A 100 kV spray bell hangs from a robot's tool plate by an insulating post; this part joins post and plate and must insulate too. Take the centre of the plate's underside as datum. The plate is 76 mm across with a flat 35.5 mm to the rear, a 47 mm centring bore, four M5 threads at 30.5 mm radius, 45° from the flat's middle, and a sliding hole for a 5 mm dowel, which is pressed into this part, at 34.2 mm, 32° from it, anticlockwise seen from above. The robot's coupling reaches down through the centring bore, 41.7 mm thick with a 2.5 mm chamfer round its end, to 1 mm above the underside. The post's 77 mm flange has its centre 100.1 mm below and 9.7 mm forward, and its face is tilted 42° to the rear. Four 8 mm steel sleeves stand 8 mm out of it at 30.5 mm radius, evenly spaced from 15° clockwise of the tilt's plane, seen from above, for M6 bolts. Sleeves of 7 × 10 mm are on hand for the M5 screws. The moment reaches 38 N·m, and 20 are needed a year.

Two flanges at 42° to each other, joined by a curved neck, would mean much milling from a large block. Twenty a year do not pay for a mould, so the piece is printed in PA12, which also insulates.

The neck is solid and 43 mm thick: 38 N·m over 7,800 mm³ gives 4.9 MPa. It leaves 2.5 mm beside the washer recesses in the lower flange.

Nylon creeps under a tight bolt, so the steel sleeves limit the load. The upper flange is 10.3 mm thick round its 10 mm sleeves. The lower one is 10 mm, with recesses 1.7 mm deep, which leaves 8.3 mm round 8 mm of sleeve. The plastic is thus nipped by 0.3 mm before the washers meet steel.

A 46.8 mm collar centres the piece in the plate with room for print error. The dowel hole and the eight sleeve holes are printed undersize and reamed in a jig, as the sleeves have only 0.1 mm of play, less than the print may err.

The part in FreeCAD (millimetres):

```python
"""Flanged spacer. Its origin is 18 above the centre of the tool plate's underside; z points up and y to the rear."""

import math
import FreeCAD as App
import Part
from FreeCAD import Vector

UP = Vector(0, 0, 1)
DOWN = Vector(0, 0, -1)
REAR = Vector(0, 1, 0)
RIGHT = Vector(1, 0, 0)
LEFT = Vector(-1, 0, 0)
DRILL_POINT = 118
REAM_STOCK = 0.2


class Holes:
    """Like holes: spots are (mouth, direction); depth is that of the full diameter."""

    def __init__(self, spots, d, depth, through=False, ream=0, bore=()):
        self.spots = spots
        self.d = d
        self.depth = depth
        self.through = through
        self.ream = ream  # depth that is reamed to d
        self.bore = bore  # counterbore: diameter, depth
        self.core = round(d - (REAM_STOCK if ream else 0), 2)


def polar(radius, angle, z=0):
    return Vector(radius * math.cos(math.radians(angle)), radius * math.sin(math.radians(angle)), z)


def evenly(count, first=0):
    return [first + k * 360 / count for k in range(count)]


def ring(radius, angles, z, along):
    return [(polar(radius, a, z), along) for a in angles]


def frame(origin, x_dir, z_dir):
    return App.Placement(origin, App.Rotation(x_dir, z_dir.cross(x_dir), z_dir, "ZXY"))


COUPLER_D, COUPLER_FLAT = 76, 35.5
PORT_R = 30.5
MOUNT_ANGLES = evenly(4, 45)
DOWEL_R, DOWEL_ANGLE, PLATE_DOWEL_D, PLATE_DOWEL_L = 34.2, 122, 5, 12
PLATE_T = 18
LOCK_BORE = 42
RING_PILOT_D = 47
ADAPTER_T = 10
COLLAR_H = 2.5
COLLAR_LEAD = 0.5
PRINTED_PILOT_D = RING_PILOT_D - 0.2
ADAPTER_DOWEL = Holes(ring(DOWEL_R, [DOWEL_ANGLE], -PLATE_T, DOWN), PLATE_DOWEL_D, PLATE_DOWEL_L / 2 + 1.5, ream=PLATE_DOWEL_L / 2 + 0.2)
POST_LEAN, POST_FOOT, POST_L, POST_FLANGE_D, POST_FLANGE_T = 42, Vector(0, 83, 142), 129, 77, 18
POST_DIR = Vector(0, math.cos(math.radians(POST_LEAN)), math.sin(math.radians(POST_LEAN)))
POST_BOLT_R, POST_BOLT_ANGLES, SPACER_FLANGE_T, SPACER_NECK_D = 30.5, evenly(4, 75), 10, 43
FLANGE_SLEEVE, PLATE_SLEEVE = (6.2, 8, 26), (5.3, 7, ADAPTER_T)  # bore, outside, length
SLEEVE_NIP = 0.3  # the plastic stands so far proud of its sleeves, and is clamped before the washers seat on them
SPACER_TOP_T = PLATE_SLEEVE[2] + SLEEVE_NIP
WASHER_SINK, WASHER_SINK_D, SLEEVE_PLAY = POST_FLANGE_T + SPACER_FLANGE_T - FLANGE_SLEEVE[2] - SLEEVE_NIP, 13, 0.1
BELL_PLATE_PLANE = frame(Vector(0, 297, 238), LEFT, REAR)
SPACER_LOW = BELL_PLATE_PLANE.inverse() * frame(POST_FOOT + POST_DIR * POST_L, RIGHT, POST_DIR)  # the post's flange, seen from the tool plate
SPACER_LOW_DIR = SPACER_LOW.Rotation.multVec(UP)
SPACER_PLATE_HOLES = Holes(ring(PORT_R, MOUNT_ANGLES, -PLATE_T - SPACER_TOP_T, UP), PLATE_SLEEVE[1] + SLEEVE_PLAY, SPACER_TOP_T, through=True)
SPACER_BOLT_HOLES = Holes([(SPACER_LOW.multVec(polar(POST_BOLT_R, a, SPACER_FLANGE_T)), SPACER_LOW_DIR * -1) for a in POST_BOLT_ANGLES],
                          FLANGE_SLEEVE[1] + SLEEVE_PLAY, SPACER_FLANGE_T, through=True, bore=(WASHER_SINK_D, WASHER_SINK))


def drill(part, *tables):
    for holes in tables:
        steps = [(holes.d, holes.ream), (holes.core, holes.depth)] if holes.ream else [(holes.d, holes.depth)]
        for mouth, way in holes.spots:
            for d, end in ([holes.bore] if holes.bore else []) + steps:
                part = part.cut(Part.makeCylinder(d / 2, end, mouth, way))
            if not holes.through:
                point = holes.core / 2 / math.tan(math.radians(DRILL_POINT / 2))
                part = part.cut(Part.makeCone(holes.core / 2, 0, point, mouth + way * holes.depth, way))
    return part


def collar(d):
    """On an adapter's face, in the tool plate's coordinates."""
    straight = COLLAR_H - COLLAR_LEAD
    body = Part.makeCylinder(d / 2, straight, Vector(0, 0, -PLATE_T))
    lead = Part.makeCone(d / 2, d / 2 - COLLAR_LEAD, COLLAR_LEAD, Vector(0, 0, straight - PLATE_T))
    bore = Part.makeCylinder(LOCK_BORE / 2, COLLAR_H, Vector(0, 0, -PLATE_T))
    return body.fuse(lead).cut(bore)


start, knee = (SPACER_LOW.Base + SPACER_LOW_DIR * (SPACER_FLANGE_T + rise) for rise in (-1, 8))
straight = start.distanceToPoint(knee)
curve = Part.BSplineCurve()
curve.interpolate(Points=[knee, Vector(0, 0, 1 - PLATE_T - ADAPTER_T)], InitialTangent=SPACER_LOW_DIR, FinalTangent=UP)
bend = curve.toShape()

sections = []
for k in range(11):
    along = k / 10 * (straight + bend.Length) - straight  # distance past the knee
    if along < 0:
        centre, tangent = knee + SPACER_LOW_DIR * along, SPACER_LOW_DIR
    else:
        u = curve.parameterAtDistance(along, curve.FirstParameter)
        centre, tangent = bend.valueAt(u), bend.tangentAt(u)
    circle = Part.makeCircle(SPACER_NECK_D / 2)
    circle.Placement = frame(centre, RIGHT, tangent)
    sections.append(Part.Wire(circle))
neck = Part.makeLoft(sections, True, False, False, 8)

plate_z = -PLATE_T - SPACER_TOP_T
plate = Part.makeCylinder(COUPLER_D / 2, SPACER_TOP_T, Vector(0, 0, plate_z))
plate = plate.cut(Part.makeBox(COUPLER_D, COUPLER_D, SPACER_TOP_T, Vector(-COUPLER_D / 2, COUPLER_FLAT, plate_z)))
flange = Part.makeCylinder(POST_FLANGE_D / 2, SPACER_FLANGE_T, SPACER_LOW.Base, SPACER_LOW_DIR)

spacer = neck.multiFuse([plate, flange, collar(PRINTED_PILOT_D)]).removeSplitter()
spacer = drill(spacer, SPACER_BOLT_HOLES, SPACER_PLATE_HOLES, ADAPTER_DOWEL)

result = spacer.removeSplitter()
Part.show(result)
```
